- Front end of a servo motor: bolts it to a machine, carries the front bearing and passes heat to the machine plate.
- Datum: mounting face, z rearward. The machine has a bore for an 80 j6 pilot, 4 mm deep, and four M6 threads on a 100 mm circle at 45°.
- Stator housing, 91.3 mm square, starts at z = 11: 81 H7 bore 6 mm deep, 78 x 1.5 O-ring, M4 threads at x ±40, y ±23, and a 3 mm pin at (23, -40) standing 4 mm out.
- Bearing 35 x 11 from z = 8, free to slide, with a 35 x 1.5 O-ring round it. Spring and shim in front need 2 mm.
- Shaft: 15 mm, stepping down at z = 0, where customers' hubs seat. An optional 24 x 5 oil seal fits round it.
- The winding head and its insulator begin at z = 16.4, outside 44 mm diameter.
- Loads: 480 N radial at the bearing, 14.4 N m. IP64.
- 4,000 a year.

Blind pockets and thick sections suit a gravity die casting in A356, turned on both sides so that pilot, spigot and bearing seat run true.

The plate is 11 mm thick with 10 mm corner radii. In front stands the pilot ring, 3 mm high. The hollow inside it goes 2.5 mm below the mounting face, and the nose round the shaft ends at z = 1, so a hub seats on the shaft and never on the flange.

Behind, six ribs tie the hub to the spigot. The pockets between them stop at z = 7, leaving a 4.5 mm web, and have 3° of draft. The hub runs to z = 19 to cover the whole bearing while staying inside the windings. Its 35 mm seat has a groove for the O-ring, and the 24 mm oil-seal seat lies ahead of it.

The M4 heads are sunk 4.4 mm, below the mounting face.

The part in CadQuery (millimetres):

```python
"""Front flange."""

import math
import cadquery as cq

FRAME = 91.3
FLANGE_T = 11
FLANGE_CORNER_R = 10
LEAD_IN = 0.5
EDGE_BREAK = 0.3
MOUNT_CIRCLE_D = 100
MOUNT_HOLE_D = 6.6
PILOT_D = 80
PILOT_H = 3
PILOT_BORE_D = 70
RELIEF_D = 83
RELIEF_DEPTH = 0.3
NOSE_ROOT_D = 44.4
NOSE_TOP_D = 42
NOSE_AT, RECESS_AT = 1, 2.5  # both lie behind the shaft's shoulder, so that a hub seats clear of them
SEAL_SEAT_D, SEAL_SEAT_L = 24, 5  # H8, for the optional oil seal DIN 3760 15 x 24 x 5 (IP65), set flush
POCKET_FLOOR_AT = 7
HUB_D, HUB_END_D = 44, 41
POCKET_D = 73
RIB_COUNT = 6
RIB_T = 3
POCKET_CORNER_R = 3
CAST_DRAFT = 3
CAST_R = 1.5
REGISTER_D = 81
SPIGOT_L = 5
SPIGOT_PLAY = 0.03
SPIGOT_END_AT = FLANGE_T + SPIGOT_L
GLAND_DEPTH = 1.15
GLAND_W = 2.1
GLAND_LAND = 1.6  # shoulder to groove
CLEAR = {2.5: 2.9, 3: 3.4, 4: 4.5, 5: 5.5}
TIE_X, TIE_Y = 40, 23
TIE_SPOTS = [(x, y) for y in (TIE_Y, -TIE_Y) for x in (-TIE_X, TIE_X)]
TIE_BORE_D = 8
FLANGE_BORE_DEPTH = 4.4
PIN_SPOT = (TIE_Y, -TIE_X)  # clocking pin at each end of the stator housing
PIN_SOCKET_D = 3.3
PIN_SOCKET_DEPTH = 5
BEARING_D = 35
BEARING_W = 11
WAVE_H = 1.7
SHIM_T = 0.3
SPRING_SEAT_AT = NOSE_AT + SEAL_SEAT_L
FRONT_BEARING_AT = SPRING_SEAT_AT + SHIM_T + WAVE_H
HUB_END_AT = FRONT_BEARING_AT + BEARING_W
SEAT_RING_AT = FRONT_BEARING_AT + BEARING_W / 2
SEAT_GLAND_D = 37.5  # its O-ring seals the sliding outer ring and keeps it from creeping


def facing_front(z):
    """A plane at z whose normal points to the front, with y still up."""
    return cq.Plane(origin=(0, 0, z), xDir=(-1, 0, 0), normal=(0, 0, -1))


def turned(points):
    """A turned shape, revolved about Z from its half section through points (diameter, z)."""
    return (
        cq.Workplane("XZ")
        .polyline([(d / 2, z) for d, z in points])
        .close()
        .revolve(360, (0, 0, 0), (0, 1, 0))
    )


def spigot_points(register_d, root, way):
    """Outline of a spigot from its shoulder at root to its tip, with the O-ring's groove."""
    d, floor = register_d - SPIGOT_PLAY, register_d - 2 * GLAND_DEPTH
    steps = [(d, 0), (d, GLAND_LAND), (floor, GLAND_LAND), (floor, GLAND_LAND + GLAND_W), (d, GLAND_LAND + GLAND_W),
             (d, SPIGOT_L - LEAD_IN), (d - 2 * LEAD_IN, SPIGOT_L)]
    return [(across, root + way * along) for across, along in steps]


def pocket_outline(grow, corner_r):
    """One pocket between two ribs, centred on +x, with its walls set outward by grow."""
    outer, inner, half_rib = POCKET_D / 2 + grow, HUB_D / 2 - grow, RIB_T / 2 - grow

    def corner(r, side):
        angle = side * (math.pi / RIB_COUNT - math.asin(half_rib / r))
        return (r * math.cos(angle), r * math.sin(angle))

    return (
        cq.Sketch()
        .arc(corner(outer, -1), (outer, 0), corner(outer, 1))
        .segment(corner(outer, 1), corner(inner, 1))
        .arc(corner(inner, 1), (inner, 0), corner(inner, -1))
        .segment(corner(inner, -1), corner(outer, -1))
        .assemble()
        .vertices()
        .fillet(corner_r)
    )


def flange_pocket(beyond=5):
    """A cored pocket between the flange's hub, rim and ribs; it runs on past the hub's end."""
    draft = math.tan(math.radians(CAST_DRAFT))
    height = SPIGOT_END_AT + beyond - POCKET_FLOOR_AT
    floor = pocket_outline((POCKET_FLOOR_AT - SPIGOT_END_AT) * draft, POCKET_CORNER_R - height * draft)
    mouth = pocket_outline(beyond * draft, POCKET_CORNER_R)
    return (
        cq.Workplane("XY", origin=(0, 0, POCKET_FLOOR_AT))
        .placeSketch(floor, mouth.moved(cq.Location(cq.Vector(0, 0, height))))
        .loft(ruled=True)
        .edges("<Z")
        .fillet(CAST_R)
    )


def flange_recess():
    """The hollow inside the pilot ring, with the nose on its floor."""
    lean = math.tan(math.radians(2 * CAST_DRAFT))
    section = (
        cq.Sketch()
        .polygon([
            (0, NOSE_AT), (0, -2 * PILOT_H), (PILOT_BORE_D / 2 + lean * PILOT_H, -2 * PILOT_H),
            (PILOT_BORE_D / 2 - lean * (PILOT_H + RECESS_AT), RECESS_AT),
            (NOSE_ROOT_D / 2, RECESS_AT), (NOSE_TOP_D / 2, NOSE_AT), (0, NOSE_AT)])
        .vertices(">Y")
        .fillet(CAST_R)
    )
    return cq.Workplane("XZ").placeSketch(section).revolve(360, (0, 0, 0), (0, 1, 0))


def flange_bore_points():
    """From the hub's end forward: bearing seat and seal seat, as (diameter, z)."""
    return [(BEARING_D + 2 * LEAD_IN, HUB_END_AT), (BEARING_D, HUB_END_AT - LEAD_IN), (BEARING_D, SPRING_SEAT_AT), (SEAL_SEAT_D, SPRING_SEAT_AT),
            (SEAL_SEAT_D, NOSE_AT + LEAD_IN), (SEAL_SEAT_D + 2 * LEAD_IN, NOSE_AT)]


flange = (
    cq.Workplane("XY")
    .rect(FRAME, FRAME)
    .extrude(FLANGE_T)
    .edges("|Z")
    .fillet(FLANGE_CORNER_R)
    .faces("|Z")
    .edges()
    .chamfer(EDGE_BREAK)
)
flange = flange.cut(cq.Workplane("XY").circle(RELIEF_D / 2).circle(PILOT_D / 2).extrude(RELIEF_DEPTH))
flange = flange.union(turned([  # pilot in front, spigot and hub behind
    (0, -PILOT_H), (PILOT_D - 2 * LEAD_IN, -PILOT_H), (PILOT_D, LEAD_IN - PILOT_H), (PILOT_D, FLANGE_T),
    *spigot_points(REGISTER_D, FLANGE_T, 1), (HUB_END_D, SPIGOT_END_AT), (HUB_END_D, HUB_END_AT), (0, HUB_END_AT)]))
flange = flange.cut(flange_recess())

pocket = flange_pocket()
for i in range(RIB_COUNT):
    flange = flange.cut(pocket.rotate((0, 0, 0), (0, 0, 1), (i + 0.5) * 360 / RIB_COUNT))

flange = flange.cut(turned([(0, HUB_END_AT), *flange_bore_points(), (0, NOSE_AT)]))
flange = flange.cut(
    cq.Workplane("XY", origin=(0, 0, SEAT_RING_AT - GLAND_W / 2)).circle(SEAT_GLAND_D / 2).extrude(GLAND_W)
)

rear_face = cq.Workplane("XY", origin=(0, 0, FLANGE_T))
flange = (
    flange.copyWorkplane(rear_face)
    .polarArray(MOUNT_CIRCLE_D / 2, 45, 360, 4)
    .hole(MOUNT_HOLE_D)
    .copyWorkplane(cq.Workplane(facing_front(0)))
    .pushPoints(TIE_SPOTS)
    .cboreHole(CLEAR[4], TIE_BORE_D, FLANGE_BORE_DEPTH)
    .copyWorkplane(rear_face)
    .pushPoints([PIN_SPOT])
    .hole(PIN_SOCKET_D, PIN_SOCKET_DEPTH)
)

result = flange
```
